- Datum: the shoulder axis of a small robot; x forward, y up, on the flat open side of the shoulder casting.
- Job: close that side over a motor, belt and wiring, and come off for service.
- The casting's edge runs tangent round five circles (x, y, radius): (−134, −70, 28), (−55, −60, 38), (0, 0, 75), (−56, 41, 30), (−85, −19, 58). The cover should end flush with it.
- M3 threads: (−56, 57), (14, 38), (14, −62), (−50, −87), (−144, −83), (−122, −4).
- An 80 mm square motor, centred at (−69, −15) and turned 12°, stands 10 mm proud of the face. It must not touch the cover.
- Indoors, 5 to 40 °C; students lean on it.
- 400 a year.

The motor and the leaning students set the height. The motor stands 10 mm out of the casting. A 19 mm cover with a 4 mm roof leaves 15 mm inside, so 5 mm stays free above the motor for the roof to bend.

At 400 a year I mould it in ABS, since the rim has to follow a casting of five radii and the inside needs bosses. The rim matches the casting's edge, with 2° of draft and a 5 mm rounding to the roof. The roof is flat over the motor. From about 25 mm ahead of the shoulder axis it falls away gently, where no motor needs the height.

Six screws sit in wells on 3 mm seats. Their bosses stand on the casting and carry the roof close to them. The heads lie sunk, and one short M3 length serves all six.

The roof is 4 mm thick because it is leaned on. Over the motor, a circle of about 70 mm radius has nothing under it. Even with that circle's edge held rigid, 50 N in its middle would bend 2.5 mm of ABS (2200 MPa) by 1.5 mm, which is all that a 14 mm cover would leave above the motor, and a leaning student can put 200 N there. At 4 mm, 200 N bends the roof by 1.5 mm with the edge held, and by 3.6 mm with the edge free to tilt, so 1.4 mm of the 5 mm stays free even then. The rim keeps a 2.5 mm wall: at 4 mm, the mould's steel between it and the nearest boss would thin to 0.8 mm.

The part in FreeCAD (millimetres):

```python
"""Shoulder cover. z = 0 is the casting's open face; the origin lies 100 mm behind the shoulder axis and 350 mm below it."""

import math
import FreeCAD as App
import Part
from FreeCAD import Vector

SHOULDER_HEIGHT, SHOULDER_SHIFT = 350, 100
COVER_WALL, COVER_SEAT, WELL_R, BOSS_R = 2.5, 3, 3.3, 5.2
CLEAR = {2.5: 2.9, 3: 3.4, 4: 4.5, 5: 5.5, 6: 6.6, 8: 9}


def polar(r, angle, about=(0, 0)):
    return (about[0] + r * math.cos(math.radians(angle)), about[1] + r * math.sin(math.radians(angle)))


SHOULDER_AXIS = (SHOULDER_SHIFT, SHOULDER_HEIGHT)
SHOULDER_RIM = [(-34, 280, 30), (45, 290, 40), (*SHOULDER_AXIS, 77), (44, 391, 32), (15, 331, 60)]
SHOULDER_SCREWS = [(44, 407), (114, 388), (114, 288), (50, 263), (-44, 267), (-22, 346)]
SHOULDER_COVER_HEIGHT, SHOULDER_COVER_ROOF, SHOULDER_BEVEL = 19, 4, 125  # the roof is thicker than the rim, since it is leaned on over the motor


def normals(circles):
    """The outward direction of each tangent of an outline, in radians."""
    return [math.atan2(b[1] - a[1], b[0] - a[0]) - math.acos((a[2] - b[2]) / math.dist(a[:2], b[:2])) for a, b in zip(circles, circles[1:] + circles[:1])]


def arcs(circles):
    """Start, middle and end of each arc of an outline."""
    out, found = normals(circles), []
    for k, (x, y, r) in enumerate(circles):
        sweep = (out[k] - out[k - 1]) % math.tau
        found.append([polar(r, math.degrees(out[k - 1] + part * sweep), (x, y)) for part in (0, 0.5, 1)])
    return found


def inset(circles, by):
    """The outline moved inward."""
    return [(x, y, r - by) for x, y, r in circles]


def outline(circles, z):
    bends = [[Vector(*p, z) for p in bend] for bend in arcs(circles)]
    edges = []
    for before, bend in zip(bends[-1:] + bends, bends):
        edges.append(Part.LineSegment(before[2], bend[0]).toShape())
        edges.append(Part.Arc(*bend).toShape())
    return Part.Wire(edges)


def drafted(circles, z0, z1, draft):
    """A prism that is widest at its foot."""
    top = inset(circles, (z1 - z0) * math.tan(math.radians(draft)))
    return Part.makeLoft([outline(circles, z0), outline(top, z1)], True, True)


def hollow_with_wells(cover, inside, screws, height):
    """Hollows a cover and sinks a well for each screw."""
    slope = math.tan(math.radians(1))
    lean = height * slope
    bosses = [Part.makeCone(BOSS_R - slope, BOSS_R + lean, height + 1, Vector(*p, -1)) for p in screws]
    cover = cover.cut(inside.cut(bosses))
    wells = []
    for p in screws:
        wells.append(Part.makeCylinder(CLEAR[3] / 2, height + 2, Vector(*p, -1)))
        wells.append(Part.makeCone(WELL_R, WELL_R + lean, height + 1 - COVER_SEAT, Vector(*p, COVER_SEAT)))
    return cover.cut(wells)


def roofed(rim, roof, edge, wall=0.0):
    """A drafted rim under a roof, with the edge between them rounded; with a wall, the room inside."""
    body = drafted(inset(rim, wall), 0, 20, draft=2)
    body = body.common(roof.translated(Vector(0, 0, -wall))).Solids[0]
    seams = [e for e in body.Edges if e.BoundBox.ZMin > 1]
    sides = [e for f in body.Faces if f.BoundBox.ZMin < 1 for e in f.Edges]
    return body.makeFillet(edge - wall, [e for e in seams if any(e.isSame(s) for s in sides)])


rim, high = inset(SHOULDER_RIM, 1.8), SHOULDER_COVER_HEIGHT

# side view of the roof, with the bend at the bevel rounded
bend_r = 60
fall = math.atan2(8, 190 - SHOULDER_BEVEL)
reach = bend_r * math.tan(fall / 2)
bend_x, bend_z = SHOULDER_BEVEL - reach, high - bend_r
bend = [Vector(bend_x + bend_r * math.sin(a), 0, bend_z + bend_r * math.cos(a)) for a in (0, fall / 2, fall)]
side = Part.makePolygon([bend[2], Vector(190, 0, high - 8), Vector(190, 0, -5), Vector(-100, 0, -5), Vector(-100, 0, high), bend[0]])
roof = Part.Face(Part.Wire(side.Edges + [Part.Arc(*bend).toShape()])).extrude(Vector(0, 2 * SHOULDER_HEIGHT, 0))

cover = roofed(rim, roof, 5)
room = roofed(rim, roof.translated(Vector(0, 0, COVER_WALL - SHOULDER_COVER_ROOF)), 5, COVER_WALL)

result = hollow_with_wells(cover, room, SHOULDER_SCREWS, high)
Part.show(result)
```
